A servo motor's rotor core is 50 mm long and sits on a 34 mm shaft with a keyway 5 wide and 1.8 deep. It carries eight poles of arc magnets, 39° wide with an inner radius of 31, in two rows of 25 mm. The twelve-slot stator makes the rotor cog every 15°, so the rows must stand 7.5° apart, yet all sheets should come from one tool; 2,000,000 are needed a year, and low inertia counts.

Half the cogging period between the rows cancels its main part. One sheet can give both rows if its tab for the keyway stands 3.75° off a pole's middle: turned over, the second pack lands 7.5° from the first.

The sheets are stamped from 0.5 mm M400-50A. The bore is 33.95, a press fit of 0.05. The tab is 4.9 wide and 1.5 high, so it fits the keyway with 0.1 play and clears its floor.

Between the magnets 6° of rim is free, 3.2 mm at that radius. Nubs 3 wide and 1 high stand there and place the magnets for gluing.

Eight 7 mm holes take out about 15 % of the area. They lie under the poles' middles, where the flux parts to both sides, and leave 3.5 mm of steel to rim and bore.

CAD program (build123d, mm):

```python
"""Rotor lamination. Its tab stands half the stagger off a pole's middle; the second pack is turned over."""

from build123d import *

SHEET = 0.5
POLES = 8
CORE_D = 62
STAGGER = 7.5
NUB_W, NUB_H, CORE_HOLE, CORE_HOLE_CIRCLE, CORE_PRESS = 3, 1, 7, 48, 0.05
CORE_TAB = (4.9, 1.5)
CORE_SEAT_D = 34
TAB_ANGLE, TAB_R = 90 + STAGGER / 2, CORE_SEAT_D / 2 - CORE_TAB[1]

with BuildPart() as part:
    with BuildSketch():
        Circle(CORE_D / 2)
        with PolarLocations(CORE_D / 2, POLES, 180 / POLES):
            RectangleRounded(2 * NUB_H, NUB_W, 0.4)
        Circle((CORE_SEAT_D - CORE_PRESS) / 2, mode=Mode.SUBTRACT)
        with PolarLocations(TAB_R + CORE_TAB[1], 1, TAB_ANGLE):
            RectangleRounded(2 * CORE_TAB[1], CORE_TAB[0], 0.3)
        with PolarLocations(CORE_HOLE_CIRCLE / 2, POLES):
            Circle(CORE_HOLE / 2, mode=Mode.SUBTRACT)
    extrude(amount=SHEET)

result = part.part
```
